- Top of a slide-in drone battery. It closes the case for good, hangs the pack under the aircraft and lets it in only one way round.
- Datum: x from the middle plane, y forward from the aircraft's centre, z up from the table. The pack slides in toward +y.
- Tub below: ABS, rim at z 9.55 once welded, walls 0.95 thick, 29 mm wide, y -57.9 to 20.2. A ridge 0.3 high runs round the rim and melts in the weld. The tub has notches open at the rim, 9.5 wide there at the front and 9.4 wide at the right, y 12.
- Sockets in those notches: tops at z 7.8 in front and 6.5 at the right. Both are soldered to the charge board.
- Lithium pouch cell in the tub: top at z 8.85, front end at y 0.7. Its protection board goes on to y 4, top at z 7.15.
- Charge board: top at z 3.3, free corners near x ±11.4, y 6.2 and 17.8. It must not be shaken in joining.
- Aircraft: underside at z 10.6. Three hooks a side, 6.8 long, at y -46.9, -17 and 12. Their lips start at x ±14.7, tops at z 9.35; their channels end at ±15.9.
- A sprung catch, 4.6 wide, drops to z 9.7 at x -10.5, y 1 to 4. Its rear slopes from z 10.6 at y 1 to z 9.7 at y 3.2.
- 1 m falls; 100,000 a year.

Everything that hangs the pack is in one flat plate, 0.95 mm thick, so it passes under the aircraft with 0.1 mm to spare. It is moulded in ABS, like the tub, so the two can be welded ultrasonically.

Rails run along both sides out to x ±15.7 and rest 1 mm deep on the hooks' lips. Their front ends are tapered to find the hooks. Lugs at the tail stand out to ±17.3. They stay just behind the last hooks when the pack is in, but strike them if it is offered up backwards. An opening of 5.2 x 3.4 mm receives the catch. If it went right through the plate, 2.4 mm above the cell's protection board, a pin or wire could get in when the pack is off the aircraft. So the opening has a floor 0.5 mm thick, from z 9.05 to 9.55, that laps 0.8 mm under the plate around it, but 0.3 mm beside the tub's wall. The opening's rear wall slopes as the catch does, from y 0.8 at the top to y 2 at the floor, so that the floor starts at y 1.2, ahead of the cell. That leaves 0.15 mm under the catch and 1.9 mm over the protection board. The cell keeps its 0.7 mm under the plate, a tenth of its thickness, to swell with age.

Two tongues reach down to 0.15 mm above the sockets, to z 7.95 and 6.65, and close the tub's notches. Four posts stop 0.1 mm above the charge board: they keep it in place but don't pass the weld's vibration into it. Nor do the tongues, through the sockets: the lid swings some 0.03 mm each way in the weld, which leaves 0.12 mm. Tongues that ended 0.05 mm above the sockets would leave 0.02 mm, less than mouldings vary. Four tapered lugs locate the lid in the tub.

The model, in FreeCAD:

```python
"""Battery lid."""

import math

import FreeCAD as App
import Part
from FreeCAD import Vector

WALL = 0.95
DRAFT = 1
TAIL_Y = -58.4
TAIL_CORNER = ((15.7, -53), (9, -57.4))
PACK_X = 14.5
PACK_FRONT = 20.2
PACK_INSET = 0.5
PACK_CORNER = 1.5
LID_LOW, LID_TOP, RAIL_X, RAIL_FROM, RAIL_LUG = 9.55, 10.5, 15.7, -52.6, (1.6, 1.8)
HOOK_PLAY = 0.2
LATCH_X = (-13.4, -7.6)
LATCH_TIP = 4
CATCH_W = 4.6
CATCH_L = 3
CATCH_SLOPE, CATCH_FLOOR, CATCH_LAP, WALL_LAP = 1.2, 0.5, 0.8, 0.3  # run of the opening's rear wall; its floor's thickness, and laps under the plate and beside the tub's wall
CHARGE_W = 26.4
CHARGE_L = 14
CHARGE_Y = 12
CHARGE_Z = 2.5
USB_W = 8.9
USB_H = 3.2
POWER_W = 9
POWER_H = 4.5
THIN_T = 0.8
CATCH_X = sum(LATCH_X) / 2


def lean(height, angle=DRAFT):
    return height * math.tan(math.radians(angle))


def both_sides(half):
    """An outline from its right half."""
    return [*half, *((-x, y) for x, y in reversed(half) if x)]


def post(at, d, z0, z1, angle=0.5):
    """A round post or core pin, d across at z0 and narrowing toward z1 by its draft."""
    height = abs(z1 - z0)
    return Part.makeCone(d / 2, d / 2 - lean(height, angle), height, Vector(*at, z0), Vector(0, 0, z1 - z0))


def rib(at, width, length, z0, z1, angle=0.5):
    """A drafted block, width x length at z0 and narrowing toward z1."""
    x, y = at
    wires = []
    for z, inset in ((z0, 0), (z1, lean(abs(z1 - z0), angle))):
        dx, dy = width / 2 - inset, length / 2 - inset
        corners = [Vector(x + i * dx, y + j * dy, z) for i, j in ((-1, -1), (1, -1), (1, 1), (-1, 1))]
        wires.append(Part.makePolygon(corners + corners[:1]))
    return Part.makeLoft(wires, True, True)


CHARGE_TOP = CHARGE_Z + THIN_T
BOARD_POSTS = [(side * (CHARGE_W / 2 - 1.8), CHARGE_Y + end * (CHARGE_L / 2 - 1.2)) for side in (-1, 1) for end in (-1, 1)]


def pack_plan(z):
    """The pack seen from above; its tail follows the frame's."""
    (_, y0), (x1, y1) = TAIL_CORNER
    half = [(x1 - 0.2, y1 + PACK_INSET), (PACK_X, y0 - 0.2), (PACK_X, PACK_FRONT - PACK_CORNER), (PACK_X - PACK_CORNER, PACK_FRONT)]
    points = [Vector(x, y, z) for x, y in both_sides(half)]
    tail = Part.Arc(points[-1], Vector(0, TAIL_Y + PACK_INSET, z), points[0]).toShape()
    return Part.Face(Part.Wire([*Part.makePolygon(points).Edges, tail]))


def make_battery_lid():
    up = Vector(0, 0, LID_TOP - LID_LOW)
    plate = pack_plan(LID_LOW).extrude(up)
    # rails with a lead-in in front, and lugs at the tail that keep the pack from going in the wrong way round
    lug_x, lug_y = RAIL_X + RAIL_LUG[0], RAIL_FROM + RAIL_LUG[1]
    half_rails = [(lug_x, RAIL_FROM), (lug_x, lug_y), (RAIL_X, lug_y), (RAIL_X, PACK_FRONT - PACK_CORNER - 3), (PACK_X - 0.1, PACK_FRONT - PACK_CORNER - 0.1)]
    points = [Vector(x, y, LID_LOW) for x, y in both_sides(half_rails)]
    rails = Part.Face(Part.makePolygon(points + points[:1])).extrude(up)
    lid = plate.fuse(rails).removeSplitter()

    rear, front, half = LATCH_TIP - CATCH_L - HOOK_PLAY, LATCH_TIP + HOOK_PLAY, CATCH_W / 2 + 0.3
    foot = rear + CATCH_SLOPE
    # the frame's catch drops in here
    points = [Vector(CATCH_X - half, y, z) for y, z in ((rear, LID_TOP), (foot, LID_LOW), (front, LID_LOW), (front, LID_TOP))]
    opening = Part.Face(Part.makePolygon(points + points[:1])).extrude(Vector(2 * half, 0, 0))
    lid = lid.cut(opening)

    # a floor shuts the opening over the protection board, and starts ahead of the cell
    parts = [rib((CATCH_X + (CATCH_LAP - WALL_LAP) / 2, (foot + front) / 2), 2 * half + CATCH_LAP + WALL_LAP, front - foot + 2 * CATCH_LAP, LID_LOW, LID_LOW - CATCH_FLOOR, DRAFT)]
    # tongues that close the tub's notches and stay clear of the sockets in the weld
    parts.append(rib((0, PACK_FRONT - 0.55), POWER_W + 0.3, 1.1, LID_LOW, CHARGE_TOP + POWER_H + 0.15, DRAFT))
    parts.append(rib((PACK_X - 0.55, CHARGE_Y), 1.1, USB_W + 0.3, LID_LOW, CHARGE_TOP + USB_H + 0.15, DRAFT))
    parts += [post(at, 1.8, LID_LOW, CHARGE_TOP + 0.1, DRAFT) for at in BOARD_POSTS]  # posts that shut the board in and stay clear of it in the weld
    lugs = ((7.5, PACK_FRONT - WALL - 0.95), (7, TAIL_CORNER[1][1] + 2))
    parts += [post((side * x, y), 1.8, LID_LOW, LID_LOW - 1.2, 10) for side in (-1, 1) for x, y in lugs]  # lugs that locate the lid
    return lid.fuse(parts).removeSplitter()


result = make_battery_lid()
Part.show(result)
```
